- Marks the edge where a treadmill's moving belt disappears under a fixed step, so that patient and therapist see it.
- Step: an aluminium plate 8 mm thick, its top 163 mm above the floor. The trim goes on its front edge.
- Belt: 500 mm wide, its top 150 mm above the floor, running under the plate.
- Ahead of the plate's edge, 7 mm away, the deck ends. Strips along both sides of the belt end there too, their inner faces 530 mm apart.
- Shoes pass over it, and the belt can carry a heel back against its face; it carries no weight.
- Wiped with disinfectant. 60 a year.

A bright line is all that's wanted, so this is a plain strip of orange acrylic, cut by laser and glued to the plate's edge. The colour goes right through, so a scuff doesn't wear it off as it would paint. But laser cutting leaves stress in the edges, and the alcohol in many disinfectants crazes acrylic there, so the strip as cut doesn't stand the wiping. Before it is glued on it is therefore annealed, 3 hours at 80 °C and cooled slowly, which relieves that stress, and the trainer's manual is to name disinfectants without alcohol. A note in the program gives both.

It is 530 mm long, in line with the side strips, so the belt appears framed. The height is 7 mm against the plate's 8. Its lower edge is level with the plate's underside, which keeps 5 mm above the belt, and its top lies 1 mm below the tread, so a sole that comes down on the edge meets the plate and not the strip. A heel that the belt carries back does meet the strip's face, and presses it against the plate's edge, which backs it over its whole height. At 5 mm thick it leaves 2 mm to the deck's end. The corners have a 1 mm radius.

The part in build123d (millimetres):

```python
"""Rear trim. X runs along the plate's front edge from its middle, Y up from the plate's underside, and Z forward from the edge toward the deck."""

import math
from build123d import *

Z = Vector(0, 0, 1)
BELT_WIDTH = 500
ROLLER_L = BELT_WIDTH + 30
TRIM_X = ROLLER_L / 2
REAR_TRIM_T = 5
REAR_PLATE_T = 8


def point(frame, *p):
    return (frame * Pos(*p)).position


def way(frame, v):
    return point(frame, *v) - frame.position


def outline(*corners):
    """A face through corners (x, y) or (x, y, radius)."""
    points, edges, ends = [Vector(c[0], c[1]) for c in corners], [], []
    for k, corner in enumerate(corners):
        p, r = points[k], corner[2] if len(corner) > 2 else 0
        a, b = (points[k - 1] - p).normalized(), (points[(k + 1) % len(points)] - p).normalized()
        half = math.radians(a.get_angle(b) / 2)
        ends.append((p + a * (r / math.tan(half)), p + b * (r / math.tan(half))))
        if r:
            edges.append(Edge.make_three_point_arc(ends[k][0], p + (a + b).normalized() * (r / math.sin(half) - r), ends[k][1]))
    edges += [Edge.make_line(ends[k - 1][1], ends[k][0]) for k in range(len(ends)) if (ends[k - 1][1] - ends[k][0]).length > 1e-6]
    face = Face(Wire(edges))
    return face if face.normal_at().Z > 0 else -face


def oblong(x0, x1, y0, y1, r=0):
    return outline((x0, y0, r), (x1, y0, r), (x1, y1, r), (x0, y1, r))


def prism(face, z0, z1, mode=Mode.ADD, frame=Location()):
    extrude(face.moved(frame * Pos(0, 0, z0)), amount=z1 - z0, dir=way(frame, Z), mode=mode)


# Acrylic, cut by laser, then annealed 3 hours at 80 °C and cooled slowly before it is glued on; wiped only with disinfectants without alcohol
with BuildPart() as trim:
    prism(oblong(-TRIM_X, TRIM_X, 0, REAR_PLATE_T - 1, 1), 0, REAR_TRIM_T)

result = trim.part
```
